Inside the plastic trunk shell of an exoskeleton, this part spreads the grip of eight M5 button-head screws that clamp the shell's 4.2 mm wall to a metal mount whose threads are at least 4.5 mm deep. From the hip axis, the screws stand at heights 82, 98, 173 and 173 mm, respectively 10, 13, 9 and 26 mm to each side, and the hollow they lie in is, outside its wall, 48 mm wide at 68 mm height and 84 mm at 186 mm, with inner corners rounded to 2 mm. Its outline has 14 mm corners. Toward the wearer it widens, in 60 mm of depth, by 45 mm at its foot, 18 mm at each flank and 10 mm at its top; at the screws it is at least 14 mm deep. Peak hip torque puts about 480 N sideways on the worst screw, the wearer's clothing is next to it, and 40 are needed a year.

Screw heads alone would sink into the plastic and lose their grip, and 480 N on a 5 mm screw in a 4.2 mm wall is already 23 MPa. With a plate under the heads, friction over the whole flat takes a share.

The plate is laser-cut from 7075 sheet, 1.52 mm thick. It has to be thin, because an M5 × 10 screw then still reaches 10 − 1.5 − 4.2 = 4.3 mm into the mount, nearly all of its shallowest threads. It brings the heads 1.5 mm nearer the wearer, but plate and heads together stand only 1.5 + 2.75 = 4.3 mm high in a hollow at least 14 mm deep, so the heads stay almost 10 mm below the shell's inner face.

Its outline is the hollow's, drawn in by the wall, the 2 mm corner and another 0.5 mm, so that it lies flat and doesn't ride up on the rounding. As the hollow widens toward the wearer, these 6.7 mm come to about 6 mm at the plate's edge.

The holes are 5.5 mm, the usual clearance for M5, so that all eight screws find the mount's threads. They can't make up for scatter of the holes drilled in the formed shell, as the threads fix where each screw stands. A window of 28 × 26 mm lies between the lower and upper screws, where there is nothing to clamp.

The model, in CadQuery:

```python
"""Shell backing. Lies in the bulge, and clamps the shell's flat against the mount"""

import math
import cadquery as cq

CLEAR = {3: 3.4, 4: 4.5, 5: 5.5, 6: 6.6, 8: 8.4}
SHELL_SHEET, SHELL_THINNING = 6, 0.695  # what is left of the sheet once it is drawn
SHELL_WALL = SHELL_SHEET * SHELL_THINNING
BULGE_Z = (68, 186)
BULGE_HALF = (24, 42)
BULGE_R = 14
BULGE_FLARE = (45, 18, 10)
BULGE_DEPTH = 60
BULGE_EDGE = 2
SHELL_SCREWS = [(way * y, z) for y, z in ((10, 82), (13, 98), (9, 173), (26, 173)) for way in (-1, 1)]  # far apart, as they take the hip's torque
BACKING_T = 1.52
MOUNT_WINDOW = (28, 26, 119)


def both_sides(corners):
    """Corners on the +X side, followed by their mirror images."""
    return corners + [(-x, y) for x, y in reversed(corners)]


def bulge_outline(inset, spread=0):
    """The bulge's flat: X runs fore and aft, and Y up from the hip axis; spread is the share of its flare."""
    (low, top), (narrow, wide) = BULGE_Z, BULGE_HALF
    foot, flank, ledge = (flare * spread - inset * math.hypot(1, flare / BULGE_DEPTH) for flare in BULGE_FLARE)
    taper = (wide - narrow) / (top - low)
    return both_sides([(narrow + flank - foot * taper, low - foot), (wide + flank + ledge * taper, top + ledge)])


inset = SHELL_WALL + BULGE_EDGE + 0.5

window = (
    cq.Workplane("XY", origin=(0, MOUNT_WINDOW[2], 0))
    .rect(*MOUNT_WINDOW[:2])
    .extrude(BACKING_T)
    .edges("|Z")
    .fillet(7)
)

result = (
    cq.Workplane("XY")
    .polyline(bulge_outline(inset, inset / BULGE_DEPTH / 2))
    .close()
    .extrude(BACKING_T)
    .edges("|Z")
    .fillet(BULGE_R - inset)
    .cut(window)
    .faces(">Z")
    .workplane(origin=(0, 0, 0))
    .pushPoints(SHELL_SCREWS)
    .hole(CLEAR[5])
)
```
